A small gear motor has to be held in line with a feed screw inside an instrument's frame. Measured from the motor's axis and front face, the motor has a 3.95 mm pilot boss, 0.8 mm high, and two M1.6 threads 4.5 mm to either side, 2.2 mm deep. The frame's bay is 12.4 mm wide and has no floor. On each side it offers a ledge 1.5 mm above the axis, 20.6 mm across both, from 3.6 mm ahead of the motor's face to 0.1 mm behind it, with M1.6 threads 8.3 mm off the axis and 1.75 mm ahead. The frame's top is 5.8 mm above the axis. An 8 mm coupling turns up to 6 mm ahead of the face. The motor gives up to 15 N mm; 1,200 brackets a year.

With no floor in the bay, the motor has to hang from the ledges. The bracket is a T: a web 12.2 mm wide drops into the bay, and two ears 2 mm thick rest on the ledges. The motor can be screwed to it on the bench and lowered in as one piece.

A 4 mm bore takes the pilot boss and sets the axis; the 1.8 mm screw holes only clamp. The web is 3.5 mm thick. A 5 mm long M1.6 screw then enters the motor by 1.5 mm and can't bottom in its 2.2 mm thread. Its 1.6 mm head ends 5.1 mm ahead of the motor's face, 0.9 mm short of the coupling.

The ear screws are 16.6 mm apart, so 15 N mm loads each with only 0.9 N. It is milled from 6061: the 20.6 x 7 mm outline and three holes from the front, the steps under the ears and their two holes from below. Cut from the front, the steps would keep the cutter's radius in their corners. The ledges' edges are only 0.1 mm from the web, so a 1 mm radius would lift the ears, and the motor, by 0.56 mm.

The part in CadQuery (millimetres):

```python
"""Motor bracket. The motor's front face is at x = 63, with the motor behind it toward +x; its axis is at y = 0, z = 20."""

import cadquery as cq

PLAY = 0.2
FRAME_W = 20.6
BAY_W = 12.4
SCREW_Z = 20
MOTOR_X, MOTOR_BOSS, MOTOR_SCREWS = 63, 4, (4.5, -4.5)  # N20 gear motor
BRACKET_X, BRACKET_Z, BRACKET_W, EAR_Z = (59.5, MOTOR_X), (16.5, 23.5), BAY_W - PLAY, 21.5
EAR_SCREWS = [(sum(BRACKET_X) / 2, y) for y in (8.3, -8.3)]
SMALL_CLEAR = 1.8

thickness = BRACKET_X[1] - BRACKET_X[0]

ears = cq.Workplane("XY", origin=(BRACKET_X[0], 0, EAR_Z)).box(
    thickness, FRAME_W, BRACKET_Z[1] - EAR_Z, centered=(False, True, False)
)

bracket = (
    cq.Workplane("XY", origin=(BRACKET_X[0], 0, BRACKET_Z[0]))
    .box(thickness, BRACKET_W, BRACKET_Z[1] - BRACKET_Z[0], centered=(False, True, False))
    .union(ears)
    .copyWorkplane(cq.Workplane("YZ", origin=(BRACKET_X[1], 0, SCREW_Z)))
    .pushPoints([(0, 0)])
    .hole(MOTOR_BOSS)
    .pushPoints([(y, 0) for y in MOTOR_SCREWS])
    .hole(SMALL_CLEAR)
    .copyWorkplane(cq.Workplane("XY", origin=(0, 0, BRACKET_Z[1])))
    .pushPoints(EAR_SCREWS)
    .hole(SMALL_CLEAR)
)

result = bracket
```
